Some airframes carry a retract unit by its back, and a loose adapter is packed with every unit for them, 30,000 a year. From the middle of the airframe's pattern, four countersunk M3 screws on 24 x 28 mm go in from the unit's side. The unit's flat back, 16.4 mm wide, has 1.6 mm pilots, 5 mm deep, on 20 x 13 mm, centred 2 mm along the 24 mm direction, and between them two 2.15 mm locating holes, 13 mm apart and 2.2 mm deep. The user has four countersunk 2 x 7 mm screws for these. The far side must lie flat on the airframe. A landing presses the unit on with 37 N, pushes it along the 24 mm direction with 11 N and tips it that way with 1.3 N m.

The two sets of screws come from opposite sides, and all holes lie along one axis. One two-part mould in PA6-GF30 does it: the large countersinks and the pegs form in the ejector half, and pins of the fixed half sink the small ones from below.

The plate is 33 x 35 mm and 2.5 mm thick. The 7 mm screws then reach 4.5 mm into pilots 5 mm deep and don't bottom. Their heads are sunk in the underside, so it sits flat on the airframe. The M3 heads are sunk on the unit's side, clear of its 16.4 mm back.

Tipping puts 1.3 / 0.02 = 65 N on two screws, about 32 N each, before the landing's own pressure relieves them. Two 2 mm pegs, 2 mm high, enter the locating holes and place the plate for its screws. They have 0.15 mm of play there and the countersunk heads have none, so friction and the four screws take the 11 N sideways push, under 3 N a screw, and the pegs only back them up.

CAD program (build123d, mm):

```python
"""Spare plate."""

from functools import cache
from build123d import *

draft = 1
root_r = 0.2
flange_l = 33
flange_w = 35
flange_r = 2.5
mount_l, mount_w, mount_d, mount_sink = 24, 28, 3.3, 6.2
flange_head_d = 3.8
peg_d = 2
peg_l = 2
plate_t = 2.5
back_x, back_l, back_w = 18.5, 20, 13  # the spare plate's small holes; the case's back takes the same pattern
back_hole_d = 2.2
ejector_marks, ejector_d, ejector_deep = [(5.2, 13.5), (12.5, 0)], 4.4, 0.1  # each has its twin across the spare plate's middle


def turned(*profile):
    """A solid of revolution about Z through (diameter, z) points."""
    with BuildPart() as p:
        with BuildSketch(Plane.XZ):
            Polygon(*[(d / 2, z) for d, z in profile], align=None)
        revolve(axis=Axis.Z)
    return p.part


def peg(d, high):
    """A locating peg along +Z with a rounded root and a chamfered tip."""
    with BuildPart() as p:
        add(turned((0, 0), (d + 2 * root_r, 0), (d + 2 * root_r, root_r), (d, root_r), (d, high - 0.3), (d - 0.6, high), (0, high)))
        with Locations((0, 0, root_r)):
            Torus(d / 2 + root_r, root_r, mode=Mode.SUBTRACT)
    return p.part


def mounting_plate(thick):
    """The outline and the four airframe holes, countersunk on top."""
    with BuildPart() as p:
        with BuildSketch():
            RectangleRounded(flange_l, flange_w, flange_r)
        extrude(amount=thick, taper=draft)
        with Locations((0, 0, thick)):
            with GridLocations(mount_l, mount_w, 2, 2):
                CounterSinkHole(mount_d / 2, mount_sink / 2, counter_sink_angle=90)
    return p.part


@cache
def make_spare_plate():
    with BuildPart() as p:
        add(mounting_plate(plate_t))
        with Locations(Plane((back_x - flange_l / 2, 0, 0), x_dir=(1, 0, 0), z_dir=(0, 0, -1))):
            with GridLocations(back_l, back_w, 2, 2):
                CounterSinkHole(back_hole_d / 2, flange_head_d / 2, counter_sink_angle=90)  # sunk from below
        with Locations(*[(side * x, side * y, plate_t) for x, y in ejector_marks for side in (-1, 1)]):
            Hole(ejector_d / 2, ejector_deep)
        with Locations((back_x - flange_l / 2, 0, plate_t)):
            with GridLocations(0, back_w, 1, 2):
                add(peg(peg_d, peg_l))
    return p.part


result = make_spare_plate()
```
